An air piston drives the locking cone of a robot tool changer through 22 mm, with up to 5.5 kN at 7 bar. Distances are from the cylinder's front wall: the bore is 100 mm, the rear stop is a 30 mm boss at 31.6 mm and the end cover lies at 39 mm; the rod passes a 22.4 mm hole with an O-ring for 22 mm and, when back, meets the cone's seat 10 mm in front of the wall, where an M12×25 screw reaches 21 mm into it and is tightened to 80 N m before the cover goes on. A sensor at 4.4 mm must be on only from 17.9 to 21 mm of stroke and one at 36 mm only up to 0.6 mm; a 95 × 2.5 mm O-ring seals the piston and a 3.2 mm wide guide ring carries it; 400 a year.

Piston and rod are one piece of 420 stainless. The inductive sensors detect it, and the rod can be ground to 21.98 mm for its seal. It is turned, and the rod is ground afterwards.

The rim is 14.3 mm long and 99.6 mm across, so only the guide ring and O-ring touch the bore. At its front a vane 3.1 mm wide works the lock sensor: on at 17.9 mm, off again at 21. The guide ring's groove follows, then the O-ring's, 95.8 mm across, which squeezes the 2.5 mm cord to 2.1 mm.

The back is hollowed 5 mm deep to save mass, and the floor of the hollow lands on the rear boss. In front, a 30 mm pad, 0.3 mm high, meets the wall at full stroke.

A 10 mm hexagon broached in the back takes a key against the screw's 80 N m. The M12 hole starts with a plain 6 mm neck, so the screw can stretch. Between hole and hexagon 2.9 mm of steel stays closed against the air.

The part in CadQuery (millimetres):

```python
"""Piston, drawn fully back with its rod pointing up.

The cylinder's front wall is at z = -14.5. The cam is the locking cone.
"""

import cadquery as cq
from math import cos, radians, tan

M12 = (12, 1.75, 10.2)
DRILL_POINT = 140
EDGE, LEAD = 0.3, 0.5  # broken edge, lead-in chamfer
FLANGE_T = 14.5
COLLAR_ROOT = 0.45
CAM_Z = 11.5
CAM_HUB_T = 18.5
CAM_SEAT_DEPTH = 2.5
CAM_SCREW_CLEAR = 13
BORE_D, STROKE, ROD_D, ROD_PLAY = 100, 22, 22, 0.02
PISTON_PLAY, HOLLOW_D, HOLLOW_DEPTH, END_GAP, PAD_D = 0.4, 86, 5, 0.3, 30
PISTON_HEX, PISTON_HEX_DEPTH, PISTON_PILOT_DEPTH = 10, 6.5, 8  # a key in its back holds the piston against the cam screw
ROD_NECK, ROD_THREAD, ROD_DRILL = 6, 24, 27
VANE_W, LAND_W = 3.1, 1.1  # the vane at the piston's front works the lock sensor; behind it lie guide ring, land and O-ring
GUIDE_GROOVE_D = 95
GUIDE_GROOVE_W = 3.4
PISTON_GROOVE_D = 95.8
PISTON_GROOVE_W = 3.2
REAR_Z = -50.5  # level of the unlock sensor
UNLOCK_OFF = 0.6
ROD_END = CAM_Z - CAM_HUB_T + CAM_SEAT_DEPTH
RIM_BACK, RIM_FRONT = REAR_Z - UNLOCK_OFF, -FLANGE_T - END_GAP - STROKE
GUIDE_Z = RIM_FRONT - VANE_W - GUIDE_GROOVE_W / 2
PISTON_RING_Z = GUIDE_Z - (GUIDE_GROOVE_W + PISTON_GROOVE_W) / 2 - LAND_W


def revolved(profile):
    """A round piece from the corners of its half section, as (radius, z)."""
    return cq.Workplane("XZ").polyline(profile).close().revolve(360, (0, 0, 0), (0, 1, 0))


def hole(*steps, mouth):
    """The room of a hole down from z = 0: (diameter, depth) of each step, a chamfer at its mouth, the drill's point."""
    points, top = [(0, 0), (steps[0][0] / 2 + mouth, 0)], -mouth
    for d, depth in steps:
        points += [(d / 2, top), (d / 2, -depth)]
        top = -depth
    points.append((0, top - steps[-1][0] / 2 / tan(radians(DRILL_POINT / 2))))
    return revolved(points)


ROD_R, LAND_R = (ROD_D - ROD_PLAY) / 2, (BORE_D - PISTON_PLAY) / 2
PISTON_PROFILE = [
    (LAND_R - EDGE, RIM_BACK), (LAND_R, RIM_BACK + EDGE), (LAND_R, RIM_FRONT - EDGE), (LAND_R - EDGE, RIM_FRONT),
    (PAD_D / 2 + END_GAP, RIM_FRONT), (PAD_D / 2, RIM_FRONT + END_GAP), (ROD_R, RIM_FRONT + END_GAP),
    (ROD_R, ROD_END - 2 * LEAD), (ROD_R - LEAD, ROD_END),
    (0, ROD_END), (0, RIM_BACK + HOLLOW_DEPTH), (HOLLOW_D / 2 - HOLLOW_DEPTH, RIM_BACK + HOLLOW_DEPTH), (HOLLOW_D / 2, RIM_BACK)]
PISTON_GROOVES = [(PISTON_RING_Z, PISTON_GROOVE_W, PISTON_GROOVE_D), (GUIDE_Z, GUIDE_GROOVE_W, GUIDE_GROOVE_D)]

piston = revolved(PISTON_PROFILE)
piston = (
    piston.edges("%CIRCLE")
    .filter(lambda e: abs(e.radius() - ROD_R) < 1e-4)
    .edges("<Z")
    .fillet(COLLAR_ROOT)
)
for z, width, d in PISTON_GROOVES:
    piston = piston.cut(
        cq.Workplane("XY", origin=(0, 0, z - width / 2)).circle(BORE_D).circle(d / 2).extrude(width)
    )

# the plain neck lets the cam screw stretch
piston = piston.cut(
    hole((CAM_SCREW_CLEAR, ROD_NECK), (M12[0], ROD_THREAD), (M12[2], ROD_DRILL), mouth=EDGE)
    .translate((0, 0, ROD_END))
)
piston = piston.cut(
    hole((M12[2], PISTON_PILOT_DEPTH), mouth=2 * LEAD)
    .rotate((0, 0, 0), (1, 0, 0), 180)
    .translate((0, 0, RIM_BACK + HOLLOW_DEPTH))
)
piston = piston.cut(
    cq.Workplane("XY", origin=(0, 0, RIM_BACK + HOLLOW_DEPTH))
    .polygon(6, PISTON_HEX / cos(radians(30)))
    .extrude(PISTON_HEX_DEPTH)
)

result = piston
```
